Between the two planetary stages of a robot arm's gearbox, one part collects the first stage's torque and hands it to the second stage's sun.
- Three hardened 4 mm pins, 5 mm long, on a 9.375 mm radius. They carry the first planets and stand 3 mm out to the rear.
- The second sun sits on the axis and stands out to the front: 12 teeth, module 0.5, profile shift +0.3, 7.3 mm over its tips. It must turn with this part and never creep along it.
- Torque 1.67 N m at peak, speed 450 rpm, both directions.
- Room: 28.9 mm diameter inside the ring gear's teeth, and 2.6 mm between the two sets of planets, which may rub lightly on either face.
- Greased, closed gearbox.
- 1,600 a year.

Only 2.6 mm of length is free, so the carrier is a plain disc, 2 mm thick and about 26.4 mm across. It clears the ring's teeth by 1.2 mm all round.

A keyed or pinned sun would need a hub, and there is no length for one. Instead the disc is broached with the sun's own tooth form, 0.03 mm tight on the tips, and the sun is pressed through it. Twelve teeth share 1.67 N m at about 3.1 mm radius, some 45 N each.

Each planet pin takes 1.67 / (3 × 0.0094) = 59 N. Its hole is reamed to 3.98 mm for a press fit, with a 0.3 mm lead-in on the face from which the pins enter. They end flush there.

The material is 42CrMo4, turned from bar that is bought quenched and tempered, at about 300 HB. The order must say so, since the same steel is also sold soft-annealed. It is then hard enough to hold the presses and needs no later heat treatment that could distort a thin disc.

The model, in OpenSCAD:

```openscad
// Arm carrier.

$fn = 96;

LEAD_IN = 0.3;
CARRIER_T = 2;
m = 0.5;
thin = 0.025;
pin_hole = 3.98;

// 5 : 1 in the same ring
count = 3;
orbit = 9.375;

// 6 : 1
sun = 12;
sun_shift = 0.3;
sun_phase = 180 / sun;

carrier_diameter = 26.4;
eps = 0.01;


function polar(r, t) = [r * cos(t), r * sin(t)];

// The centre of the circle through three points.
function centre(a, b, c) =
    let (p = b - a, q = c - a, d = 2 * (p.x * q.y - p.y * q.x))
    a + [q.y * (p * p) - p.y * (q * q), p.x * (q * q) - q.x * (p * p)] / d;

// Points on the arc from a through b to c, without c itself.
function arc(a, b, c, n = 8) =
    let (
        o = centre(a, b, c),
        r = norm(a - o),
        from = atan2(a.y - o.y, a.x - o.x),
        to = atan2(c.y - o.y, c.x - o.x),
        turn = (to - from + 540) % 360 - 180
    )
    [for (i = [0 : n - 1]) o + polar(r, from + turn * i / n)];

function roll(base, r) = let (t = acos(min(base / r, 1))) tan(t) * 180 / PI - t;

// Three points of an involute flank from its foot to its tip, as [radius, angle from the tooth's middle].
function flank(m, z, shift, thin, root, tip) =
    let (
        pressure = 20,
        base = m * z / 2 * cos(pressure),
        half = (90 + (2 * shift * tan(pressure) - thin / m) * 180 / PI) / z + roll(base, m * z / 2),
        foot = max(base, root)
    )
    [for (r = [foot, foot + 0.4 * (tip - foot), tip]) [r, half - roll(base, r)]];

// The outline of a spur gear with a tooth on +x.
module teeth(z, shift, dedendum = 1.25, addendum = 1) {
    root = m * (z / 2 + shift - dedendum);
    tip = m * (z / 2 + shift + addendum);
    side = flank(m, z, shift, thin, root, tip);
    polygon([
        for (k = [0 : z - 1])
            let (
                a = k * 360 / z,
                rise = [for (s = side) polar(s[0], a - s[1])],
                fall = [for (i = [2 : -1 : 0]) polar(side[i][0], a + side[i][1])]
            )
            each concat(
                [polar(root, a - side[0][1])],
                arc(rise[0], rise[1], rise[2]),
                arc(rise[2], polar(tip, a), fall[0]),
                arc(fall[0], fall[1], fall[2]),
                [fall[2], polar(root, a + side[0][1])]
            )
    ]);
}

// The toothed hole that grips the second sun: 0.03 tight on its tips.
module sun_spline() {
    teeth(sun, sun_shift, addendum = 1 - 0.015 / m);
}

// The planets' pins are pressed in from this face until the ram meets it.
module pin_holes(z) {
    for (k = [0 : count - 1])
        rotate(k * 360 / count)
            translate([orbit, 0, 0]) {
                translate([0, 0, -eps])
                    cylinder(d = pin_hole, h = z + 2 * eps);
                translate([0, 0, z - LEAD_IN])
                    cylinder(r1 = pin_hole / 2, r2 = pin_hole / 2 + LEAD_IN + eps, h = LEAD_IN + eps);
            }
}

difference() {
    cylinder(d = carrier_diameter, h = CARRIER_T, $fn = 192);
    pin_holes(CARRIER_T);
    translate([0, 0, -eps])
        rotate(sun_phase)
            linear_extrude(CARRIER_T + 2 * eps)
                sun_spline();
}
```
